Inside a compact, this lid seals a foundation refill and carries the 53 x 7 mm puff above it, dry. Heights are from the case's foot: the refill's two sealing ribs, 0.65 mm thick, have their working faces at radius 24.9 (inner, top at z 18.5) and 27.55 (outer, top at z 19.8), and a nib at -y stands out to radius 28.15 at z 11.8, in a seat with a 58.8 mm mouth.

It hinges on a 1.5 mm pin at y 31, z 19.6, between lugs 9 mm apart, and must open by a fingertip and lie flat on a deck at z 18.5. The closed outer lid has a ring at z 26, radius 27.3 to 31.3, that can keep it down. The liquid's oils attack some plastics, and it mustn't dry out in three months; 300,000 a year.

PP resists the oils and slides well with a slip agent, so one injection moulding makes tray, seal, catch and hinge; only the pin's hole is drilled afterwards.

The underside has a groove slightly narrower than the refill's pair of ribs. Its 6 degree flanks bend each rib by 0.15 mm, which gives two continuous barriers without a gasket. The gate is central, so that the groove shrinks round.

The tray is 55 mm wide inside for the 53 mm puff. Its rim rolls in three humps that end at z 25.8, 0.2 mm under the outer lid's ring, so the seal can't back out in a bag. The hump at -y is the finger tab. Below it hangs a springy tongue, 0.85 mm thick, whose eye snaps over the nib; its tip is bevelled to find the seat's mouth.

Beside the hinge the rim drops to z 20.7. That is as far above the pin as the deck is below it, so the lid opens through 180 degrees and lies flat.

The model, in CadQuery:

```python
"""Inner lid."""

from math import radians, sin, sqrt, tan
import cadquery as cq

BASE_H = 18.5
LID_GAP = 0.3
LID_Z = BASE_H + LID_GAP
SURROUND_Z = 7.2
PP_WALL = 1.1
SEAL_IN_R, SEAL_IN_Z, SEAL_OUT_R, SEAL_OUT_Z = 24.9, 18.5, 27.55, 19.8
SEAL_FLANK = 6
SEAL_SQUEEZE = 0.15
TRAY_R, TRAY_IN_R, TRAY_Z, TRAY_CORNER = 29, 27.5, 19.2, 4.5
DIMPLE_D, DIMPLE_DEPTH = 1.2, 0.35  # where the tray's central gate is taken off
LIP_R, LIP_Z, LIP_LOW, HUMPS = 30.1, 22.3, 23.6, 3
LIP_HIGH = LID_Z + SURROUND_Z - 0.2  # the shut lid stands just clear of the humps, and keeps the seal from backing out
TONGUE_R, TONGUE_T, TONGUE_ARC, TONGUE_Z, TONGUE_STEP_Z = 27.8, 0.85, 16, 10.3, 19
TONGUE_TIP, TONGUE_LEAD = 0.45, 20  # its tip is bevelled, so that it finds the seat's mouth
EYE_W = 4.4
EYE_H = 2
EYE_Z = 11.4
FLAP_Y = 31
FLAP_Z = 19.6
FLAP_W = 14
LUG_R, LUG_T, FLAP_HOLE_D = 1.8, 2.5, 1.75
RELIEF_Y, RELIEF_Z, RELIEF_SLOPE = 24, 2 * FLAP_Z - BASE_H, 60  # the rim is low beside the hinge, so that it opens flat on the deck


def rim_relief():
    """All that lies above the inner lid's low rim beside its hinge."""
    return (
        cq.Workplane("YZ", origin=(0, RELIEF_Y, RELIEF_Z))
        .polyline([(0, 0), (50, 0), (50, 10), (-10 / tan(radians(RELIEF_SLOPE)), 10)])
        .close()
        .extrude(50, both=True)
    )


foot, wall_top, corner = TRAY_Z - PP_WALL, LIP_Z + 0.4, TRAY_IN_R - 0.1 - TRAY_CORNER
plug, socket, flank = SEAL_IN_R + SEAL_SQUEEZE, SEAL_OUT_R - SEAL_SQUEEZE, tan(radians(SEAL_FLANK))
groove = [(plug - 0.5, SEAL_IN_Z - 1.3), (plug - 0.9 * flank, SEAL_IN_Z - 0.9), (plug + 0.2 * flank, SEAL_IN_Z + 0.2), (plug + 0.8, SEAL_IN_Z + 0.2),
          (socket - 0.7, SEAL_OUT_Z), (socket, SEAL_OUT_Z), (socket + flank, SEAL_OUT_Z - 1), (socket + 0.5, foot)]

sections = []  # one hump of the rolling lip, which is also the finger tab
for k in range(13):
    top = LIP_LOW + (LIP_HIGH - LIP_LOW) * sin(radians(15 * k)) ** 2
    nose = LIP_Z + 0.7
    section = (
        cq.Workplane("XZ")
        .moveTo(TRAY_IN_R + 0.08, top - 0.4)
        .lineTo(TRAY_IN_R, LIP_Z - 0.1)
        .lineTo(LIP_R - 0.4, LIP_Z)
        .lineTo(LIP_R, LIP_Z + 0.3)
        .lineTo(LIP_R, nose)
        .bezier([(LIP_R, nose), (LIP_R - 0.1, (nose + top) / 2), (TRAY_IN_R + 1.3, top), (TRAY_IN_R + 0.5, top)])
        .tangentArcPoint((TRAY_IN_R + 0.08, top - 0.4), relative=False)
        .wire()
        .rotate((0, 0, 0), (0, 0, 1), 30 * k / HUMPS)
    )
    sections.append(section.val())
wave = cq.Solid.makeLoft(sections)
humps = cq.Workplane("XY").polarArray(0, 90, 360, HUMPS).eachpoint(lambda loc: wave.moved(loc))

start = (corner + sqrt(TRAY_CORNER**2 - (TRAY_Z + TRAY_CORNER - wall_top) ** 2), wall_top)
profile = (
    cq.Workplane("XZ")
    .moveTo(0, TRAY_Z - DIMPLE_DEPTH)
    .lineTo(DIMPLE_D / 2, TRAY_Z)
    .lineTo(corner, TRAY_Z)
    .tangentArcPoint(start, relative=False)
    .lineTo(TRAY_R, wall_top)
    .lineTo(TRAY_R - 0.08, foot)
)
for x, z in reversed(groove):
    profile = profile.lineTo(x, z)
lid = (
    profile.lineTo(plug - 1.3, SEAL_IN_Z - 1.3)
    .lineTo(plug - 1.35, foot)
    .lineTo(0, foot)
    .close()
    .revolve(360, (0, 0, 0), (0, 1, 0))
    .union(humps)
    .cut(rim_relief())
)

# the catch's tongue, set back from the wall
setback = (
    cq.Workplane("XZ")
    .polyline([(TONGUE_R + TONGUE_T, foot), (LIP_R, foot), (LIP_R, TONGUE_STEP_Z), (TONGUE_R + TONGUE_T + 0.02, TONGUE_STEP_Z)])
    .close()
    .revolve(TONGUE_ARC, (0, 0, 0), (0, 1, 0))
    .rotate((0, 0, 0), (0, 0, 1), -90 - TONGUE_ARC / 2)
)
draft = (BASE_H - TONGUE_Z) * tan(radians(0.6))
half_w = TONGUE_R * sin(radians(TONGUE_ARC / 2))
tongue_sides = (
    cq.Workplane("XZ")
    .polyline([(-half_w, BASE_H), (half_w, BASE_H), (half_w - draft, TONGUE_Z), (draft - half_w, TONGUE_Z)])
    .close()
    .extrude(TRAY_R)
)
tongue = (
    cq.Workplane("XZ")
    .polyline([(TONGUE_R - 0.07, BASE_H), (TONGUE_R + TONGUE_T, BASE_H),
               (TONGUE_R + TONGUE_T - draft, TONGUE_Z), (TONGUE_R - 0.07 + draft, TONGUE_Z)])
    .close()
    .revolve(360, (0, 0, 0), (0, 1, 0))
    .intersect(tongue_sides)
)
# its lead-in
lead_in = (
    cq.Workplane("XZ")
    .polyline([(TONGUE_R + TONGUE_TIP, TONGUE_Z), (TONGUE_R + TONGUE_TIP + 1, TONGUE_Z),
               (TONGUE_R + TONGUE_TIP + 1, TONGUE_Z + 1 / tan(radians(TONGUE_LEAD)))])
    .close()
    .revolve(360, (0, 0, 0), (0, 1, 0))
)
# its eye snaps over the cup's nib
eye = cq.Workplane("XY", origin=(0, -TONGUE_R, EYE_Z)).box(EYE_W, 4, EYE_H, centered=(True, True, False))
lid = lid.cut(setback).union(tongue).cut(lead_in).cut(eye)

# knuckle
knuckle_w = FLAP_W / 2 - LUG_T - 0.15
web = FLAP_Y - TRAY_R + 1
knuckle = (
    cq.Workplane("YZ", origin=(0, FLAP_Y, FLAP_Z))
    .circle(LUG_R)
    .extrude(knuckle_w, both=True)
    .moveTo(-web / 2, 0)
    .rect(web, 2 * (RELIEF_Z - FLAP_Z))
    .extrude(knuckle_w, both=True)
)
pin_hole = cq.Workplane("YZ", origin=(0, FLAP_Y, FLAP_Z)).circle(FLAP_HOLE_D / 2).extrude(FLAP_W, both=True)

result = lid.union(knuckle.cut(pin_hole))
```
